- Base of a boring head's steel column; it rides on two rails and carries the air lock.
- Datum: lock axis; x forward, y along the rails, mm.
- Below: two rail blocks, 60 x 130, centred at x -70 and 74, each with M6 threads at ±20 in x and ±50 in y.
- Above: lock cylinder, four M6 threads on a 38 square; its 12 rod, with a 13 extension, passes down through the base. The hollow column covers x -35 to 121 and is 150 wide.
- Front: a pointer on two M4 screws at y 53 and 67, halfway up the edge at x 121.
- Side, on every second one: a 19 buffer post at x 74 joins both column and base.
- The column's guide rods must stand square to the blocks.
- Worst load: a stalled feed lifts with 1,320 N at x 256.
- Oil and wood dust; 600 a year.

This base joins a column, two rail blocks and a lock, and must be square once they are together. I cut it by laser from S235 plate. Welding pulls it, so the underside is milled square to the guide rods after stress relief, to 7.94 mm.

It measures 226 x 150 mm. Front and sides are flush with the column, so the buffer post can be welded to both. The rear edge ends 5 mm past the rear block, whose screws lie in the open behind the column.

A stalled feed makes the rear block push up with 1,320 x 182 / 144 = 1,670 N, 35 mm behind the column. That bends the plate to 1,670 x 35 / (150 x 7.94² / 6) = 37 MPa. The thickness also leaves 2 mm of steel on each side of the M4 threads in the front edge.

The rod's hole is 16 mm, 1.5 mm clear all round the extension.

CAD program (build123d, mm):

```python
"""Carriage plate."""

from build123d import *

BED_T = 6.35
DECK_T = 7.94
TABLE_Z = 800
TOP_T = 12
FRAME_TOP = TABLE_Z - TOP_T
BED_Z = FRAME_TOP + BED_T  # the rails' seats, milled after welding
RAIL_X = (-324, -180)
RAIL_H = 33
RAIL_Z = BED_Z + RAIL_H
BLOCK_RISE = 27
BLOCK_HOLES = [(x, y) for y in (-50, 50) for x in (-20, 20)]
COLUMN_FRONT = -133
COLUMN_W = 150
DECK_BACK = -359
DECK_Z = RAIL_Z + BLOCK_RISE
POINTER_Y = 60  # to one side of the boring spindle, where the operator can see the pointer
POINTER_Z = DECK_Z + DECK_T / 2
POINTER_SCREWS, POINTER_THREAD = (-7, 7), 9
CLAMP_X = -254
CARRIAGE_HOLES = [(rail + x - CLAMP_X, y) for rail in RAIL_X for x, y in BLOCK_HOLES]
POINTER_HOLES = [(COLUMN_FRONT - CLAMP_X, POINTER_Y + y, POINTER_Z - DECK_Z) for y in POINTER_SCREWS]
CLAMP_SCREWS = 38
CLAMP_ROD_HOLE = 16
G14 = 13.157
G18 = 9.728
PITCH = {3: 0.5, 4: 0.7, 5: 0.8, 6: 1, 8: 1.25, 10: 1.5, 12: 1, 19: 1, G14: 1.337, G18: 0.907}  # larger threads have 1.5
CLEAR = {3: 3.4, 4: 4.5, 5: 5.5, 6: 6.6, 8: 9, 10: 11}
FRONT, BACK = (1, 0, 0), (-1, 0, 0)
FAR = (0, 1, 0)
STANDING = (Align.CENTER, Align.CENTER, Align.MIN)
SIDES = (-1, 1)


def toward(point, way, across=None):
    """The place at a point whose z axis is way and whose x axis is across."""
    return Plane(origin=point, z_dir=way, x_dir=across or (FAR if way[0] else FRONT)).location


def oblong(u, v, radius=0, mode=Mode.ADD):
    """A rectangle between pairs of limits; one number is a width about the middle. A radius rounds its corners."""
    (u0, u1), (v0, v1) = (w if isinstance(w, tuple) else (-w / 2, w / 2) for w in (u, v))
    with Locations(((u0 + u1) / 2, (v0 + v1) / 2)):
        if radius:
            RectangleRounded(u1 - u0, v1 - v0, radius, mode=mode)
        else:
            Rectangle(u1 - u0, v1 - v0, mode=mode)


def boss(d, length, way, *points, mode=Mode.ADD):
    with Locations(*[toward(p, way) for p in points]):
        Cylinder(d / 2, length, align=STANDING, mode=mode)


def drill(d, depth, way, *points):
    boss(d, depth, way, *points, mode=Mode.SUBTRACT)


def tap(d, depth, way, *points):
    """Blind threads, drilled three pitches deeper."""
    drill(d, depth, way, *points)
    drill(round(d - PITCH[d] + 0.01, 1), depth + 3 * PITCH[d], way, *points)


def pierce(d, *points):
    with Locations(*points):
        Circle(d / 2, mode=Mode.SUBTRACT)


def square(pitch):
    return [(a * pitch / 2, b * pitch / 2) for a in SIDES for b in SIDES]


with BuildPart() as deck:
    with BuildSketch():
        oblong((DECK_BACK - CLAMP_X, COLUMN_FRONT - CLAMP_X), COLUMN_W, 2)
        pierce(CLEAR[6], *CARRIAGE_HOLES)  # SBR25LUU
        pierce(CLEAR[6], *square(CLAMP_SCREWS))
        pierce(CLAMP_ROD_HOLE, (0, 0))
    extrude(amount=DECK_T)
    tap(4, POINTER_THREAD, BACK, *POINTER_HOLES)

result = deck.part
```
